Design the catch that holds a server rail's rear flange on a rack post 1.5 to 3 mm thick, snaps on when the rail is pushed home, and opens under a thumb from behind the post with less than 20 N. Take the flange's post face as zero, forward positive, and heights outward from the post's edge. Two 4 mm pivots stand on ears 38.3 mm apart over their outer faces, 36.5 mm forward and 4.2 mm up, each with 1.5 mm of bearing length. A 38 mm wide track runs through the middle, its top at −2.25 mm; the flange's lower edge is at +0.5 mm, and a peg block reaches 14.2 mm forward. A spring pushes outward at +2.5 mm on each side, 23.5 to 26.5 mm forward. The channel, 40.7 mm wide, starts 44 mm forward and spans −8.5 to −0.9 mm. The catch must resist a 60 N pull and stay within a 44.45 mm rack unit. Yearly need: 200,000, for dry indoor use.

The track occupies the middle, so the latch is a yoke: a pad across the track and an arm down each side, stamped from 1.2 mm galvanised DX51D. Both arms bend down in one stroke. They stand 0.15 mm off the ears, and the yoke is 41 mm wide.

Each arm has a barb 3.3 mm behind the flange face, which clears a 3 mm post, and it reaches 2.5 mm past the post's edge. A swing of 4.5° lowers the barb by 39.8 × sin 4.5° = 3.1 mm, enough to free it. The pivot lies further outward than the barb, so a pull turns the barb deeper.

Ramps 7 mm long behind the pad let the post's edge swing the yoke aside when the rail is pushed on. Heels on the arms face the end of the channel, but they don't stop the swing ahead of the track. With the pad 0.15 mm above the track, their rounded corners are still 0.07 mm short of the channel, and the pad's last 0.15 mm moves them only 0.15 × 9 / 61.5 = 0.02 mm. The pad therefore lands on the track, with the barb already free. A notch in each arm takes the spring's tip, and the pivot holes are 4.15 mm.

The model, in CadQuery:

```python
"""Rear latch. Drawn pressed; it is fitted turned back by its swing.

x = 0 is the flange's post face, forward positive; z runs outward, and the post's edge lies at z = 10.8.
"""

from math import cos, radians, sin
import cadquery as cq

T = 1.2
R = 1.2
PLAY = 0.15
CORNER = 0.6
SIDES = (1, -1)
SERVER_W = 426
STAND_OFF = T
POST_Z = (450 - SERVER_W) / 2 - STAND_OFF
FLANGE_FOOT = 11.3
BLOCK_L = 13
INNER_H = 7.2
TRACK_W, TRACK_TOP = 38, INNER_H + PLAY + T
CHANNEL_X = (44, 522)
CHANNEL_TOP = TRACK_TOP + PLAY + T
EAR_X = (31.5, 41.5)
EAR_Y = TRACK_W / 2 + PLAY
EAR_TOP = 19
PIVOT_X = 36.5
PIVOT_Z = 15
PIVOT_D = 4
SWING = 4.5
ARM_Y, ARM_FOOT, ARM_UNDER, HEEL_Z = EAR_Y + PLAY, 3, 13.3, 4.5
HOOK_X, HOOK_TOP, THROAT_Z = -3.3, POST_Z + 2.5, POST_Z - 0.4  # for a post up to 3 thick
PAD_X, PAD_TOP, PAD_HOLE, PAD_HOLE_Y = (-25, -18), CHANNEL_TOP, 3, 13
RAMP_L, RAMP_H = 7, 5.8  # the post pushes the latch aside by these ramps
TEE_X = (23.5, 40.5)


def outline(corners):
    """A face from its corners; a third number rounds that corner."""
    points = [c[:2] for c in corners]
    shape = cq.Sketch().polygon(points + points[:1])
    for x, y, *r in corners:
        if r:
            shape = shape.reset().vertices(cq.selectors.NearestToPointSelector((x, y, 0))).fillet(r[0])
    return shape.reset()


def pressed(x, z, *r):
    """Where a point of the shut rear latch lies when the latch is pressed."""
    x, z, a = x - PIVOT_X, z - PIVOT_Z, radians(SWING)
    return PIVOT_X + x * cos(a) - z * sin(a), PIVOT_Z + x * sin(a) + z * cos(a), *r


def arm_profile():
    """Side arm of the pressed rear latch (x, z): barb, throat under the post, rest under the flange, eye, heel facing the channel's end,
    notch for the spring, and the ramp that leads the pad under the post."""
    bend, rise, notch, rear, front = PAD_TOP - T - R, T + BLOCK_L + 1, TEE_X[0] - 1, PAD_X[0] - T, PAD_X[1] + T
    upper = [(HOOK_X, HOOK_TOP), (HOOK_X, THROAT_Z), (PLAY, THROAT_Z), (PLAY, FLANGE_FOOT), (rise, FLANGE_FOOT), (rise + 3, EAR_TOP, 2), (EAR_X[1] + 1, EAR_TOP, 4)]
    lower = [(EAR_X[0], HEEL_Z, 1), (EAR_X[0], ARM_UNDER, CORNER), (notch, ARM_UNDER, CORNER), (notch, ARM_FOOT, 2)]
    tip = rear - 1 - RAMP_L
    return [(PAD_X[0], bend), (PAD_X[1], bend), (PAD_X[1], bend - CORNER), (front, bend - CORNER), (front, PAD_TOP),
            *[pressed(*p) for p in upper], (CHANNEL_X[0], HEEL_Z + 1, CORNER), *[pressed(*p) for p in lower],
            (PAD_X[1], 0), (tip, PAD_TOP - RAMP_H - 2, 1), (tip, PAD_TOP - RAMP_H), (rear - 1, PAD_TOP), (rear, PAD_TOP), (rear, bend - CORNER), (PAD_X[0], bend - CORNER)]


wall, bend = ARM_Y + T / 2, PAD_TOP - T - R


def pad_block(width, top, r):
    """Block over the length of the pad, its two top edges along x rounded."""
    return (
        cq.Workplane("XY", origin=(sum(PAD_X) / 2, 0, bend - 1))
        .box(PAD_X[1] - PAD_X[0], width, top - (bend - 1), centered=(True, True, False))
        .edges("|X and >Z")
        .fillet(r)
    )


latch = (
    pad_block(2 * wall + T, PAD_TOP, R + T)
    .cut(pad_block(2 * wall - T, PAD_TOP - T, R))
    .copyWorkplane(cq.Workplane("XY", origin=(0, 0, PAD_TOP)))
    .pushPoints([(sum(PAD_X) / 2, s * PAD_HOLE_Y) for s in SIDES])
    .hole(PAD_HOLE)
)

arm = outline(arm_profile()).push([(PIVOT_X, PIVOT_Z)]).circle((PIVOT_D + PLAY) / 2, mode="s").reset()
for s in SIDES:
    latch = latch.union(cq.Workplane("XZ", origin=(0, s * wall + T / 2, 0)).placeSketch(arm).extrude(T))

result = latch
```
